- Loop that a standing rider holds to steer a tow tractor and to steady himself.
- Measure outward from the inner end of the rear leg.
- Both legs plug into a cast head with 28.5 mm sockets. The legs are parallel, 141 mm apart, and the front one starts 15 mm farther out.
- The rear socket holds its leg over the first 28 mm, the front one over the first 41.
- An M5 screw crosses each leg 11 mm from its end, into a threaded steel plug inside.
- A gloved hand needs 100 mm between head and outer bar. The loop may reach 230 mm out.
- A rubber sleeve made for 28 mm tube covers part of it.
- Load: 250 N in any direction at the outer bar.
- The same piece serves left and right: 300 a year.

Sleeve and sockets ask for 28 mm tube, and a loop with two parallel legs is two bends in one plane. S235 tube bends cold and welds to the plugs.

The outer bar's axis lies 172 mm out at the rear leg and 187 at the front one, which leaves at least 117 mm for a gloved hand. If one leg takes all the load, 250 N × 144 mm = 36 N m. A 28 × 3 mm tube has 1,334 mm³, so it sees 27 MPa. Strength alone would allow a thinner wall. Three millimetres keeps the tube round in the bends, whose 45 mm radius is only 1.6 diameters, and gives the plug's weld some metal.

The 5.5 mm cross holes are drilled in a jig after bending, so that they line up with the head's screws. Being flat, the loop can be turned over for the other side.

The part in CadQuery (millimetres):

```python
"""Grip."""

import math
import cadquery as cq

CLEARANCE = {3: 3.4, 4: 4.5, 5: 5.5, 6: 6.6, 8: 9, 10: 11, 12: 13.5}  # ISO 273, medium


def sin(degrees):
    return math.sin(math.radians(degrees))


def cos(degrees):
    return math.cos(math.radians(degrees))


GRIP_D = 28
GRIP_WALL = 3
GRIP_R = 45
GRIP_DROOP = 15
GRIP_ROOTS, GRIP_END_Y, GRIP_OUT_Y = ((-159, 1182), (-30, 1123)), 19, 185
GRIP_SCREW_AT = 11

GRIP_WAY = cq.Vector(0, -cos(GRIP_DROOP), -sin(GRIP_DROOP))  # of the right grip's legs
GRIP_BAR = cq.Vector(GRIP_ROOTS[1][0] - GRIP_ROOTS[0][0], 0, GRIP_ROOTS[1][1] - GRIP_ROOTS[0][1])
GRIP_LEG = (GRIP_OUT_Y - GRIP_END_Y) / cos(GRIP_DROOP)
GRIP_SKEW, GRIP_SPAN = GRIP_BAR.dot(GRIP_WAY), GRIP_BAR.cross(GRIP_WAY).Length
GRIP_HOLES = [(GRIP_SCREW_AT, 0), (GRIP_SKEW + GRIP_SCREW_AT, GRIP_SPAN)]


def make_grip():
    turn = math.atan2(GRIP_SPAN, GRIP_SKEW)  # from the first leg into the bar
    along_x, along_y = math.cos(turn), math.sin(turn)
    # from each corner to the ends of its bend
    near = GRIP_R * math.tan(turn / 2)
    far = GRIP_R / math.tan(turn / 2)
    corner_x = GRIP_LEG + GRIP_SKEW

    path = (
        cq.Workplane("XY")
        .moveTo(0, 0)
        .lineTo(GRIP_LEG - near, 0)
        .tangentArcPoint((GRIP_LEG + near * along_x, near * along_y), relative=False)
        .lineTo(corner_x - far * along_x, GRIP_SPAN - far * along_y)
        .tangentArcPoint((corner_x - far, GRIP_SPAN), relative=False)
        .lineTo(GRIP_SKEW, GRIP_SPAN)
    )
    tube = cq.Workplane("YZ").circle(GRIP_D / 2).circle(GRIP_D / 2 - GRIP_WALL).sweep(path)
    screws = (
        cq.Workplane("XY")
        .pushPoints(GRIP_HOLES)
        .circle(CLEARANCE[5] / 2)
        .extrude(GRIP_D, both=True)
    )
    return tube.cut(screws)


result = make_grip()
```
